- Top fin of an underwater vehicle. It steadies the course and houses a cable and a fibre tube.
- Datum: the foot of its leading edge, on the tail's skin. Aft runs along the skin, up is square to it. The tail is 174 mm in radius there and tapers by 7 degrees.
- A 25.4 mm conduit enters the leading edge 23.5 mm up, sloping 11 degrees down toward the tail.
- A flat cap closes the top, 265 mm up, but for two open holes that let the air out: 24 mm wide at 38 mm aft, and 12 mm wide at 270 mm aft. A 38 mm boss hangs through it, 150 mm aft.
- A fairlead with an 11.8 mm stem enters the trailing edge, 345 mm aft and 60 mm up.
- Side load up to 300 N from the water. The inside floods.
- 12 a year, welded to an aluminium tail.

A flat plate would steady the vehicle but house nothing, so the fin is a hollow fold. One sheet of 2.28 mm 5052 is laser cut and rolled round a leading edge of 42 mm radius. The sides then close in by 6.4 degrees each.

At the boss, 150 mm aft, there are still 56 mm inside. At the trailing edge the sides stand 12 mm apart, just enough for the fairlead's stem, so the open edge needs no extra part.

The foot is cut to the tail's cone for welding. A 27.6 mm opening lets the conduit in. Its edge is square to the sheet and the conduit slopes, so the gap is 0.7 mm at its tightest, over the conduit's top, and 1.1 mm or more at the sides and below. A 10 mm hole in the leading edge lies 25 mm under the cap.

The thin sheet is ample: 300 N at half height bends the foot with 40 N m, and a section 84 mm wide carries that at under 2 MPa.

The part in CadQuery (millimetres):

```python
"""Upright fin."""

from math import cos, radians, sin, tan
import cadquery as cq

HULL_R = 265
CONE_START = 2250
CONE_END = 2635
CONDUIT_D = 25.4
CONDUIT_ARC = 930
CONDUIT_TURN = 18
CONDUIT_RUN = 128
CONDUIT_Z = HULL_R + CONDUIT_D / 2
TAIL_R = 175
TAIL_SLOPE = 7
TOP_FIN_X, TOP_FIN_CHORD, TOP_FIN_HEIGHT, TOP_FIN_NOSE_R, TOP_FIN_TAPER, TOP_FIN_T = 6, 345, 265, 42, 6.4, 2.28
TOP_FIN_VENT = (10, 25)  # in the leading edge: diameter, and depth under the cap


def through(d, depth):
    return cq.Workplane("XY", origin=(0, 0, -depth)).circle(d / 2).extrude(depth + 0.5).val()


def aft(x, y=0, z=0):
    return cq.Location((x, y, z), (0, 90, 0))


def fore(x, y=0, z=0):
    return cq.Location((x, y, z), (0, -90, 0))


def tail_r(x):
    return TAIL_R - x * tan(radians(TAIL_SLOPE))


TOP_FIN = cq.Location((CONE_END + TOP_FIN_X, 0, tail_r(TOP_FIN_X)), (0, TAIL_SLOPE, 0))
turn = radians(CONDUIT_TURN)
CONDUIT_END = (
    CONE_START + CONDUIT_ARC * sin(turn) + CONDUIT_RUN * cos(turn),
    0,
    CONDUIT_Z - CONDUIT_ARC * (1 - cos(turn)) - CONDUIT_RUN * sin(turn),
)
CONDUIT_MOUTH = cq.Location(CONDUIT_END, (0, CONDUIT_TURN - 90, 0))
TOP_FIN_SIDE = (TOP_FIN_CHORD - TOP_FIN_NOSE_R * (1 + sin(radians(TOP_FIN_TAPER)))) / cos(radians(TOP_FIN_TAPER))
TOP_FIN_EDGE_Y = TOP_FIN_NOSE_R * cos(radians(TOP_FIN_TAPER)) - TOP_FIN_SIDE * sin(radians(TOP_FIN_TAPER))


def top_fin_core(inset):
    """The upright fin's section, that far inside its skin, as a closed wire."""
    s, c = sin(radians(TOP_FIN_TAPER)), cos(radians(TOP_FIN_TAPER))
    r = TOP_FIN_NOSE_R - inset
    edge_x, edge_y = TOP_FIN_CHORD - inset * s, TOP_FIN_EDGE_Y - inset * c
    nose_x, nose_y = TOP_FIN_NOSE_R + r * s, r * c
    return (
        cq.Workplane("XY", origin=(0, 0, -10))
        .moveTo(edge_x, edge_y)
        .lineTo(nose_x, nose_y)
        .threePointArc((inset, 0), (nose_x, -nose_y))
        .lineTo(edge_x, -edge_y)
        .close()
    )


to_fin = TOP_FIN.inverse
tail = cq.Solid.makeCone(tail_r(-20) + 0.03, tail_r(400) + 0.03, 420, cq.Vector(0, 0, -20))
conduit = through(CONDUIT_D + 2.2, 60)
vent = through(TOP_FIN_VENT[0], 10)

core = (
    top_fin_core(TOP_FIN_T)
    .extrude(TOP_FIN_HEIGHT + 10)
    .cut(cq.Workplane(obj=tail.moved(to_fin * aft(CONE_END))))
    .cut(cq.Workplane(obj=conduit.moved(to_fin * CONDUIT_MOUTH * cq.Location((0, 0, 40)))))
    .cut(cq.Workplane(obj=vent.moved(fore(-1, 0, TOP_FIN_HEIGHT - TOP_FIN_VENT[1]))))
)

# the two sides and the nose, without the open trailing edge
skin = core.faces().filter(
    lambda f: f.BoundingBox().zlen > TOP_FIN_HEIGHT / 2 and f.BoundingBox().xlen > 1
)
walls = [face.thicken(TOP_FIN_T) for face in skin.vals()]

result = cq.Workplane(obj=walls[0].fuse(*walls[1:]).clean())
```
